- Holds the fixed ends of six cables that come up from a drive motor. The motor swings ±95° about an upright axis, and the cables twist freely in between.
- x from that axis to the right, y from it to the rear, z from the floor.
- Mounting: a flat panel whose front face is at y 302, with two M5 threads at x 85, z 923 and 967.
- The cables end in M16 × 1.5 glands, 23 mm across corners and 22 long, facing forward from y 96: x −32, 0 and 32 at z 960; x −48, −16 and 16 at z 930.
- The motor's top is at z 677.
- A cable may be tugged with 100 N in any direction.
- Indoors; 100 a year.

The glands have to hang about 200 mm in front of the panel, so the part is a Z: a foot on the panel, a web reaching forward and a plate across for the glands. One strip of 4 mm S235 with two folds does it, laser cut and without welding.

The strip is 66 mm high, from z 912 to 978, which takes both rows of glands and stays 235 mm above the motor. The cables get that height to twist in.

A tug on the leftmost gland, to the right and about 30° forward, is the worst, because it bends web and foot about their thin side with the longest lever. From the gland's end to the foot's screws that is 133 mm across and 224 mm back, or 261 mm: 100 N × 261 mm on the 147 mm³ left beside the foot's screw holes is 178 MPa, three quarters of the yield.

The gland holes are tapped in the plate, so a gland can be changed from the front without holding a nut behind. Four millimetres give fewer than three turns of thread, which is enough for a gland that only grips a cable.

CAD program (build123d, mm):

```python
"""Cable arm. The motor's upright axis stands at y 300 here; x and z are the brief's."""

from build123d import *

UP = (0, 0, 1)
FRONT = (0, -1, 0)
RIGHT = (1, 0, 0)
SIDES = (1, -1)
UNDER = (Align.CENTER, Align.CENTER, Align.MAX)
CLEARANCE = {3: 3.4, 4: 4.5, 5: 5.5, 6: 6.6, 8: 9, 10: 11, 12: 13.5}
SHEET = 2
MAST_Y = 672
MAST_D = 120
MAST_FRONT = MAST_Y - MAST_D / 2
PANEL_T = 8
PANEL_Y = MAST_FRONT - SHEET - PANEL_T
ARM_X, ARM_Y, ARM_Z, ARM_H, ARM_T = 64, 400, 912, 66, 4  # holds the fixed ends of the traction motor's leads
ARM_WAYS = [(-32, 960), (0, 960), (32, 960), (-16, 930), (-48, 930), (16, 930)]


def at(point, way=UP, along=None):
    """A place whose z points that way: out of the work, for a screw."""
    way = Vector(way).normalized()
    return Location(Plane(point, x_dir=along or (RIGHT if abs(way.X) < 1e-6 else Vector(UP).cross(way)), z_dir=way))


GLANDS = [at((x, ARM_Y - ARM_T, z), FRONT) for x, z in ARM_WAYS]
ARM_SCREWS = [at((ARM_X + 21, PANEL_Y - ARM_T, ARM_Z + ARM_H / 2 + s * 22), FRONT) for s in SIDES]


def drill(places, d, depth):
    with Locations(*places):
        Cylinder(d / 2, depth, align=UNDER, mode=Mode.SUBTRACT)


def strip(points, t, r, plane):
    """The section of a folded sheet: the metal lies left of the points, and r is the inside radius of its bends."""
    path = [Vector(p) for p in points]
    ways = [(b - a).normalized() for a, b in zip(path, path[1:])]
    lefts = [Vector(-w.Y, w.X) for w in ways]
    other = [p + (a + b) * (t / (1 + a.dot(b))) for p, a, b in zip(path, lefts[:1] + lefts, lefts + lefts[-1:])]
    with BuildSketch(plane) as sketch:
        Polygon(*path, *other[::-1], align=None)
        for k in range(1, len(path) - 1):
            inner, outer = (other[k], path[k]) if ways[k - 1].cross(ways[k]).Z > 0 else (path[k], other[k])
            fillet(sketch.vertices().sort_by_distance(inner)[0], r)
            fillet(sketch.vertices().sort_by_distance(outer)[0], r + t)
    return sketch.sketch


with BuildPart() as part:
    extrude(strip([(ARM_X + 30, PANEL_Y), (ARM_X, PANEL_Y), (ARM_X, ARM_Y), (-ARM_X - 2, ARM_Y)], ARM_T, ARM_T, Plane.XY.offset(ARM_Z)), ARM_H)
    drill(ARM_SCREWS, CLEARANCE[5], ARM_T)
    drill(GLANDS, 16, ARM_T)  # M16 x 1.5

result = part.part
```
